- On the road, a folded boom wing rests on a plastic pad. This piece lifts that pad off the floor of a channel-shaped beam.
- Distances run along the beam from the centreline of the wing that carries it.
- The channel is 52 mm wide inside, with a 4 mm floor. Between 265 and 335 mm its flanges stand 35 mm above the floor's underside, and they fall away beyond.
- The pad is 36 mm wide and 15 mm thick. Two M6 screws at 262 and 352 mm hold it, and reach 16.5 mm below its underside.
- The folded wing's chord covers 280 to 355 mm and must clear the flanges by 3 mm or more.
- Load: up to 3 kN down, with road jolts.
- 300 pieces a year, used outdoors.

The height settles this piece. A 4 mm floor, 20 mm of packer and a 15 mm pad put the pad's face at 39 mm, 4 mm above the flanges.

A 20 mm thickness also takes the full 16.5 mm of screw. The blank is 30 × 20 mm S355 flat bar, sawn to 122 mm, so the only machining is two through holes at 90 mm pitch, tapped M6. Each hole is 16 mm from an end. The 30 mm width leaves only 11 mm on each side in the channel, too narrow for a MIG torch to reach the floor beside a 20 mm high block. So the packer is welded to the floor across its two 30 mm ends, where the channel is open lengthwise. The load presses it onto the floor, and these seams only keep it in place. Pressure is negligible: 3,000 N / (122 × 30 mm²) = 0.8 MPa.

CAD program (FreeCAD, mm):

```python
"""Catch packer."""

import FreeCAD as App
import Part
from FreeCAD import Vector

CATCH_PACKER = (30, 20)
CATCH_SCREWS = (262, 352)

(width, t), start, end = CATCH_PACKER, CATCH_SCREWS[0] - 16, CATCH_SCREWS[1] + 16

packer = Part.makeBox(end - start, width, t, Vector(start, -width / 2, 0))
holes = [Part.makeCylinder(6 / 2, t + 2, Vector(x, 0, -1)) for x in CATCH_SCREWS]

result = packer.cut(holes)
Part.show(result)
```
